- Takes heat from the power transistors of a drone's motor controller and gives it to the air below the arm.
- Datum: the middle of the controller's board, 42 x 23, x along its length.
- A soft heat-conducting pad, 22 x 21, covers the transistors from x = -5.5 to 16.5. The part lies on it.
- Wires are soldered to the board at x = -17 and x = 18.6. Stay clear of them.
- A heat-shrink tube closes round board and part and presses them together. Nothing may cut it.
- The current nearly doubles for up to 3 s in a gust.
- Needed: 12,000 a year, as light as the job allows.

A flat plate is enough here, because the shrunk tube does the holding. I blank it from half-hard 1050 aluminium, which conducts heat better than the stronger alloys and carries no load here.

It is 21 wide, like the pad, and 30 long, from x = -13.2 to 16.8. That covers the whole pad, adds a third more area to the air and ends short of the solder joints on both sides.

At 3 mm thick it weighs 30 x 21 x 3 x 0.0027 = 5.1 g and stores 4.6 J/K. Each extra watt during a 3 s burst then warms it by only 0.7 K, so it evens out the gusts.

The corners have 1 mm radii, and the blanks are tumbled to take off the burr, since a sharp edge would cut the tube as it shrinks.

The part in build123d (millimetres):

```python
"""Heat spreader. Origin: the middle of the face that lies on the pad, at x = 1.75 from the middle of the board; z points away from the board."""

from build123d import *

SPREADER_L, SPREADER_W, SPREADER_T = 30, 21, 3
SLAB_FILLET = 1
length = SPREADER_L
width = SPREADER_W
thickness = SPREADER_T

with BuildPart() as slab:
    with BuildSketch():
        RectangleRounded(length, width, SLAB_FILLET)
    extrude(amount=thickness)

result = slab.part
```
